When an android speaks, guests see into its mouth through a slit 40 mm wide, and a lower row of teeth has to show there. It rides on the jaw, which opens by 15°. Take the centre of the upper row's arc, at the height of the closed slit, as datum. The upper teeth's inner faces lie on a 33 mm radius and end 1.2 mm below the slit's middle; the lower row must close behind them without touching. The jaw's inner wall lies about 36 mm ahead of the datum, and its rim 1.5 mm below it. Once the row is in, two 3 mm pegs of the lower lip's anchor are pushed through 3.2 mm high holes in that wall, 7 mm to each side; they end 34.5 mm ahead of the datum, and their undersides lie 6.3 mm below it. The row should also hide the hollow jaw from view. It carries no load but an occasional finger. 60 a year.

Closing behind the upper row fixes the arc. The outer faces lie on a 32 mm radius, 1 mm inside the upper teeth, and the crowns rise 1 mm above the slit's middle, so the two rows overlap by 2.2 mm and no dark gap shows.

Six teeth of 3 × 4.8 mm stand 10° apart, which leaves about 0.5 mm between them, enough to read as single teeth. They reach some 15 mm to each side, most of what the slit lets a guest see.

Below them a plate 4 mm thick serves as gum and as floor of the mouth, and hides the jaw's inside. Its front edge follows the jaw's inner wall, which places the row sideways and fore and aft, and gives a wide face for adhesive. Nothing stops the row in height, and the plate's top lies only 0.2 mm under the lip anchor's pegs. So two 3.2 mm drill shanks are put through the jaw's peg holes, and the plate is held up against them until the adhesive has set; this keeps the way free for the pegs and lifts the row by no more than 0.1 mm.

Teeth and gum are printed as one in white PA12, a shape that would need a mould of its own otherwise.

The model, in CadQuery:

```python
"""Lower teeth. They close behind the upper ones; their gum is the floor of the mouth.

Drawn where they stand in the android, which faces -y; z is the height over the floor. The brief's datum lies at (0, -28.5, 1490)."""

import math
import cadquery as cq

MOUTH_Z = 1490
SKIN_T = 2.5
SHELL_T = 2
HEAD = [(1449, 0, 9, -52, -36, 2), (1453, 0, 22, -60, -18, 2), (1461, 0, 34, -64, 6, 2), (1473, 0, 44, -66, 36, 2.1), (1490, 0, 53, -68, 66, 2.2), (1511, 0, 60, -69, 86, 2.4),
        (1551, 0, 66, -69, 104, 2.7), (1595, 0, 68, -70, 110, 2.6), (1630, 0, 64, -62, 103, 2.4), (1658, 0, 51, -45, 86, 2.2), (1677, 0, 31, -19, 60, 2), (1685, 0, 8, 11, 31, 2)]
BONES = [(22, 1568, 12, 9, -3.5), (30, 1587, 22, 7, 1.5), (38, 1534, 18, 17, 4), (0, 1494, 24, 18, 3), (0, 1462, 16, 10, 3.5)]
TEETH_Y = -28.5
TEETH_R = 36
TEETH_T = 3


def row_at(rows, z):
    """The row at height z, on curves that pass through the given rows and never overshoot them."""
    k = min(max(sum(r[0] <= z for r in rows) - 1, 0), len(rows) - 2)
    rate = lambda j, i: (rows[j + 1][i] - rows[j][i]) / (rows[j + 1][0] - rows[j][0])

    def slope(j, i):
        p, q = rate(max(j - 1, 0), i), rate(min(j, len(rows) - 2), i)
        return 2 * p * q / (p + q) if p * q > 0 else 0

    h = rows[k + 1][0] - rows[k][0]
    t = (z - rows[k][0]) / h
    return (z, *((1 + 2 * t) * (1 - t) ** 2 * rows[k][i] + t * t * (3 - 2 * t) * rows[k + 1][i] + h * t * (1 - t) * ((1 - t) * slope(k, i) - t * slope(k + 1, i)) for i in range(1, 6)))


def grown(rows, z, grow):
    """The row at z, moved out square to the surface by grow."""
    (_, x, half, front, back, n), below, above = row_at(rows, z), row_at(rows, z - 1.5), row_at(rows, z + 1.5)
    side, fore, aft = ((above[i] - below[i]) / 3 for i in (2, 3, 4))
    steep = max(side, -fore, aft, key=abs)
    rise = -grow * steep / math.hypot(1, steep)
    out = lambda s: s * rise + grow * math.hypot(1, s)
    return z + rise, x, half + out(side), front - out(-fore), back + out(aft), n


def swell(bumps, x, z):
    return sum(rise * math.exp(-(((x - s * bx) / wide) ** 2) - ((z - bz) / high) ** 2) for bx, bz, wide, high, rise in bumps for s in ((1, -1) if bx else (1,)))


def section(row, around, crowd, relief):
    """One closed outline, starting at the back. crowd draws its points toward the front."""
    z, x, half, front, back, n = row
    points = []
    for k in range(around):
        turn = 2 * math.pi * k / around
        turn += crowd * math.sin(turn)
        s, c = math.sin(turn), math.cos(turn)
        norm = (abs(s) ** n + abs(c) ** n) ** (1 / n)
        px, py = x + half * s / norm, (front + back) / 2 + (back - front) / 2 * c / norm
        points.append(cq.Vector(px, py - (relief(px, z) * min(1, -2 * c) if c < 0 else 0), z))
    return cq.Wire.assembleEdges([cq.Edge.makeSpline(points, periodic=True, parameters=list(range(around + 1)))])


def form(rows, grow, step, around, crowd, relief):
    """A smooth upright solid through rows, grown or shrunk. relief(x, z) lifts its front."""
    fine = []
    for k in range(round(2 * (rows[-1][0] - rows[0][0])) + 1):
        row = grown(rows, rows[0][0] + k / 2, grow)
        if row[2] > 1 and row[4] - row[3] > 1 and (not fine or row[0] > fine[-1][0] + 0.01):
            fine.append(row)
    run = [0]
    for a, b in zip(fine, fine[1:]):
        run.append(run[-1] + math.hypot(b[0] - a[0], max(abs(b[i] - a[i]) for i in (2, 3, 4))))
    count, sections = max(round(run[-1] / step), 4), []
    for i in range(count + 1):
        at = run[-1] * i / count
        k = min(sum(r <= at for r in run) - 1, len(fine) - 2)
        t = (at - run[k]) / (run[k + 1] - run[k])
        sections.append(section([u + (v - u) * t for u, v in zip(fine[k], fine[k + 1])], around, crowd, relief))
    return cq.Solid.makeLoft(sections)


def skull(grow):
    return cq.Workplane(obj=form(HEAD, grow, step=8, around=36, crowd=0.4, relief=lambda x, z: swell(BONES, x, z)))


radius = TEETH_R - TEETH_T - 1
crowns = (-8, 1)
gum = (-10.5, -6.5)
back = -46

row = (
    cq.Workplane("XY", origin=(0, TEETH_Y, MOUTH_Z + crowns[0]))
    .polarArray(radius - TEETH_T / 2, -115, 50, 6)
    .rect(TEETH_T, radius * 0.15)
    .extrude(crowns[1] - crowns[0])
    .edges("|Z")
    .fillet(1)
)
floor = (
    cq.Workplane("XY", origin=(0, -80, MOUTH_Z + gum[0]))
    .box(40, back + 80, gum[1] - gum[0], centered=(True, False, False))
    .intersect(skull(-SKIN_T - SHELL_T))
)

result = row.union(floor)
```
